The last pumping stage of a turbomolecular pump: a smooth sleeve spins round this fixed part and must drag gas upward along it, against 5 mbar at the outlet. Heights are from its seat in the base.
- Base: Ø86 mm H7 recess, 2 mm deep; beyond it the floor is at 2 mm. Three M3 threads on a 78 mm circle, 7 mm deep.
- Sleeve: 93 mm bore, lower end at 7 mm, 60,000 rpm, anticlockwise from above. Gas comes in round its lower end.
- Rotor hub: closes the sleeve, underside at 40 mm.
- Motor housing: Ø49 mm, up to 38 mm, inside this part. Gas returns down round it to a 7.5 mm drilling in the seat, 29.5 mm from the axis, which must stay open.
- A shock moves the sleeve about 0.1 mm sideways.
- Nitrogen, argon and air. 1,500 a year.

The sleeve drags gas along grooves, and the lands between them must seal by a narrow gap. The body is 92.5 mm across, 0.25 mm from the sleeve. That covers the 0.1 mm of a shock and the 0.07 mm at most that the foot, 85.92 mm h6 in an 86 mm H7 recess, can sit off centre.

Twelve right-hand grooves of 96 mm lead carry the gas up as the sleeve turns anticlockwise. They are only 0.7 mm deep, because gas at this pressure flows back with the cube of the depth, while the drag grows only in proportion to it.

The foot is narrower than the body and 7 mm high, so gas can turn under the sleeve. The top ends at 37 mm, 3 mm under the hub, where gas crosses into the 69 mm bore. That bore clears the outlet drilling.

It is turned from 6061-T6. Three M3 × 30 screws lie sunk in the body.

The part in FreeCAD (millimetres):

```python
"""Inner drag stator. Right-hand grooves: the sleeve drags the gas up again."""

from math import cos, radians, sin
import FreeCAD as App
import Part
from FreeCAD import Vector

EDGE = 0.3  # break on turned edges
CLEAR = {2.5: 2.9, 3: 3.4, 4: 4.5, 5: 5.5}  # clearance holes
COUNTERBORE = {3: 6, 4: 8, 5: 10}
SEAT_D = 86
SLEEVE_IN = 93
DRAG_GAP = 0.25
PILOT_PLAY = 0.08
STARTS = 12
INNER_GROOVE = (96, 4, 0.7)
INNER_DRAG_BORE, INNER_DRAG_H, INNER_FOOT, DRAG_BOLT_R, DRAG_BOLT_GRIP = 69, 37, 7, 39, 24

ORIGIN, AXIS = Vector(0, 0, 0), Vector(0, 0, 1)


def polar(r, angle):
    return r * cos(radians(angle)), r * sin(radians(angle))


def turned(section):
    """The solid of revolution about Z of a section of (radius, height) points."""
    points = [Vector(r, 0, z) for r, z in section]
    return Part.Face(Part.makePolygon(points + points[:1])).revolve(ORIGIN, AXIS, 360)


DRAG_BOLTS = [polar(DRAG_BOLT_R, 90 + 120 * k) for k in range(3)]


def drag_grooves(root_d, crest_d, groove, start, height):
    """The rooms of a multi-start right-hand groove. The lower flank of the first passes +x at z = 0."""
    lead, width, _ = groove
    first, span = 360 * (start - width) / lead, 360 * width / lead
    root, crest = (Part.makeCircle(d / 2, ORIGIN, AXIS, first, first + span) for d in (root_d, crest_d))
    sides = [
        Part.makeLine(Vector(*polar(root_d / 2, a), 0), Vector(*polar(crest_d / 2, a), 0))
        for a in (first, first + span)
    ]
    profile = Part.Wire([root, sides[1], crest, sides[0]])

    # straight sweep, turned by a helix
    sweep = Part.BRepOffsetAPI.MakePipeShell(Part.Wire([Part.makeLine(ORIGIN, Vector(0, 0, height))]))
    sweep.setAuxiliarySpine(Part.makeHelix(lead, height, 1), True, 0)
    sweep.add(profile)
    sweep.build()
    sweep.makeSolid()
    room = sweep.shape()
    room.translate(Vector(0, 0, start))
    return [room.rotated(ORIGIN, AXIS, 360 * k / STARTS) for k in range(STARTS)]


INNER_D = SLEEVE_IN - 2 * DRAG_GAP
bore_r, seat_r, outer_r = INNER_DRAG_BORE / 2, (SEAT_D - PILOT_PLAY) / 2, INNER_D / 2
INNER_DRAG = [
    (bore_r, EDGE),
    (bore_r + EDGE, 0),
    (seat_r - EDGE, 0),
    (seat_r, EDGE),
    (seat_r, INNER_FOOT),
    (outer_r - EDGE, INNER_FOOT),
    (outer_r, INNER_FOOT + EDGE),
    (outer_r, INNER_DRAG_H - EDGE),
    (outer_r - EDGE, INNER_DRAG_H),
    (bore_r + EDGE, INNER_DRAG_H),
    (bore_r, INNER_DRAG_H - EDGE),
]

body = turned(INNER_DRAG)
body.rotate(ORIGIN, AXIS, 15)  # the seam meets both outer chamfers inside a groove

tools = drag_grooves(INNER_D - 2 * INNER_GROOVE[2], INNER_D + 1, INNER_GROOVE, INNER_FOOT - 1, INNER_DRAG_H - INNER_FOOT + 2)
for x, y in DRAG_BOLTS:
    tools.append(Part.makeCylinder(CLEAR[3] / 2, INNER_DRAG_H + 2, Vector(x, y, -1)))
    tools.append(Part.makeCylinder(COUNTERBORE[3] / 2, INNER_DRAG_H - DRAG_BOLT_GRIP + 1, Vector(x, y, DRAG_BOLT_GRIP)))

result = body.cut(tools).removeSplitter()
Part.show(result)
```
